Two tendons leave their sheaths at the root of a robot thumb, and each needs a guide there: 400 a year.

Take the thumb's swing axis as zero height. The guide stands in a 4.8 mm hole through an aluminium floor that lies between -11.1 and -7.1 mm. From below comes a steel coil sheath of 1.8 mm outside diameter, which pushes upward as hard as its tendon pulls, up to 200 N. The tendon is a braided polymer cord of 0.6 mm. It has a spliced eye that needs a 1.3 mm bore to pass. Above the guide, the cord swings with the thumb up to 60° to either side, under load, for 100,000 grasps. The turning thumb block passes close overhead, so nothing may stand higher than 1.2 mm.

A cord that bends 60° under 200 N wears on any edge, so the guide ends in a trumpet of 3 mm radius, ten cord diameters across. The trumpet is 2.6 mm high, which turns its wall through asin(2.6/3) = 60°, as far as the cord swings.

The mouth belongs near the swing axis, where swinging hardly changes the cord's length. That makes the body 12.1 mm long above its flange, ending at +1 mm. It is 4.77 mm in diameter, for a bonded fit in the hole.

The sheath sits in a seat 1.9 mm wide and 2 mm deep. Its thrust passes into a flange of 5.6 mm under the floor: 200 N on 6.5 mm² is 31 MPa, so the bond carries none of it.

All of it is round, so it is turned from bar, of aluminium 7075-T6. At 60° the cord pulls the mouth sideways with 200 × sin 60° = 173 N, 7.4 mm above the floor. On the body's section modulus of 10.6 mm³ that is 121 MPa, a quarter of the alloy's yield strength.

The trumpet is polished, since turning marks would lie across the cord and wear it. Hard anodising then protects the trumpet from the cord, but leaves it rougher, so it is polished once more on the hard layer. A layer of 0.03 mm grows half outward: it would fill the body's play in its hole and narrow the bore to 1.27 mm, so all sizes hold after anodising.

The part in OpenSCAD (millimetres):

```openscad
// Thumb fairlead: the guide in the floor of the thumb's fork. z points up from the floor's underside, 11.08 below the swing axis.

$fn = 96;
eps = 0.01;

SWING = 60;  // to each side
ROPE_HOLE = 1.3;
THUMB_ARM = [7.6, -1, 1];  // the arm of the thumb's turning block: half width, bottom, top; its corners meet the fork's floor at the ends of its turn
THUMB_FORK_BASE = 4;
FAIRLEAD_D = 4.77;
FAIRLEAD_FLANGE = 5.6;
FAIRLEAD_FLANGE_T = 1;
FAIRLEAD_TOP = 1;
TRUMPET_R = 3;
TRUMPET_H = 2.6;
SHEATH_SEAT = 1.9;
SEAT_DEEP = 2;

// The fork's floor, which the block's arm meets at the end of its turn, and its underside.
fork_floor = round(100 * (THUMB_ARM[1] * cos(SWING) - THUMB_ARM[0] * sin(SWING))) / 100;
fork_underside = fork_floor - THUMB_FORK_BASE;

length = round(10 * (FAIRLEAD_TOP - fork_underside)) / 10;

module block(u0, u1, v0, v1) {
    translate([u0, v0]) square([u1 - u0, v1 - v0]);
}

module profile() {
    difference() {
        union() {
            block(ROPE_HOLE / 2, FAIRLEAD_D / 2, -FAIRLEAD_FLANGE_T, length - TRUMPET_H);
            block(ROPE_HOLE / 2, FAIRLEAD_FLANGE / 2, -FAIRLEAD_FLANGE_T, 0);
            // the trumpet's rounded mouth
            intersection() {
                translate([ROPE_HOLE / 2 + TRUMPET_R, length - TRUMPET_H]) circle(TRUMPET_R);
                block(0, FAIRLEAD_D / 2, 0, length);
            }
        }
        // the sheath's seat
        block(0, SHEATH_SEAT / 2, -FAIRLEAD_FLANGE_T - eps, SEAT_DEEP - FAIRLEAD_FLANGE_T);
    }
}

rotate_extrude() profile();
```
